- Half of an insulating clamp that holds a switchboard's two neutral bars. Three clamps stand along the bars, each made of two halves.
- Datum: the centre of the bar pair; x along the bars, y across, z up.
- Bars: two of 80 x 10, upright, at y = -10 and +10. With their sleeves they measure 82 x 12.
- Below: a steel foot, 26 along x and 112 along y, its top at z = -62, with holes of 9 at y = -42 and +42 for M8 bolts through both halves.
- Behind: the earth bar's face at y = 65.
- Load: at a 105 kA peak each bar carries 52.5 kA, and they pull together with at most 2 x 10⁻⁷ x 52 500² / 0.02 = 28 N/mm. The middle clamp holds 372 mm of them: 10 kN.
- Indoors, beside bars that run warm.
- 3600 halves a year.

The clamp is split at the bars' mid-height, so one shape turned over serves as both halves and needs one press tool. SMC insulates, stands the bars' warmth and can be pressed in thick sections, and 3600 a year pay for the tool.

Each half has two slots 41 mm deep, together the 82 mm of a sleeved bar. They are 12.2 wide at the floor and open by 1° a side toward the parting face, so the cores draw out.

Between the slots stands a rib, 7.8 mm thick at its root. It keeps the bars apart when a fault pulls them together. Evenly spread over both halves, 10 kN presses it with 10 000 / (2 x 27 x 41) = 4.5 MPa.

The body is 110 long. That puts the M8 holes outside the bars, and leaves 10 mm to the earth bar.

Pockets take out the thick places: one in the outer face, which leaves 8 mm under the slots, and one between each slot and its bolt.

The part in CadQuery (millimetres):

```python
"""Neutral clamp. One half; it meets the other at z = 0."""

import cadquery as cq

M8_CLEAR = 9
DRAFT = 1
BAR_W = 80
BAR_T = 10
SLEEVE = 1
NEUTRAL_CLAMP = (28, 110, 62)
NEUTRAL_BOLT = 42
BOTH = (-1, 1)


def rounded(w, h, r):
    return cq.Sketch().rect(w, h).vertices().fillet(r)


def neutral_slots():
    return (
        cq.Workplane("XY", origin=(0, 0, -BAR_W / 2 - SLEEVE))
        .pushPoints([(0, s * BAR_T) for s in BOTH])
        .rect(NEUTRAL_CLAMP[0] + 10, BAR_T + 2 * SLEEVE + 0.2)
        .extrude(BAR_W / 2 + SLEEVE, taper=-DRAFT)
    )


wide, long, high = NEUTRAL_CLAMP
clamp = cq.Workplane("XY").placeSketch(rounded(wide, long, 4)).extrude(-high, taper=DRAFT)
clamp = clamp.cut(neutral_slots())

bolts = (
    cq.Workplane("XY", origin=(0, 0, -high))
    .pushPoints([(0, s * NEUTRAL_BOLT) for s in BOTH])
    .circle(M8_CLEAR / 2)
    .extrude(high, taper=-DRAFT / 2)
)
clamp = clamp.cut(bolts)

core = cq.Workplane("XY", origin=(0, 0, -high)).placeSketch(rounded(12, 60, 3)).extrude(13, taper=DRAFT)
clamp = clamp.cut(core)  # cored

pocket = cq.Workplane("XY").placeSketch(rounded(14, 9, 3)).extrude(-40, taper=DRAFT)
for s in BOTH:
    clamp = clamp.cut(pocket.translate((0, s * 27, 0)))

result = clamp
```
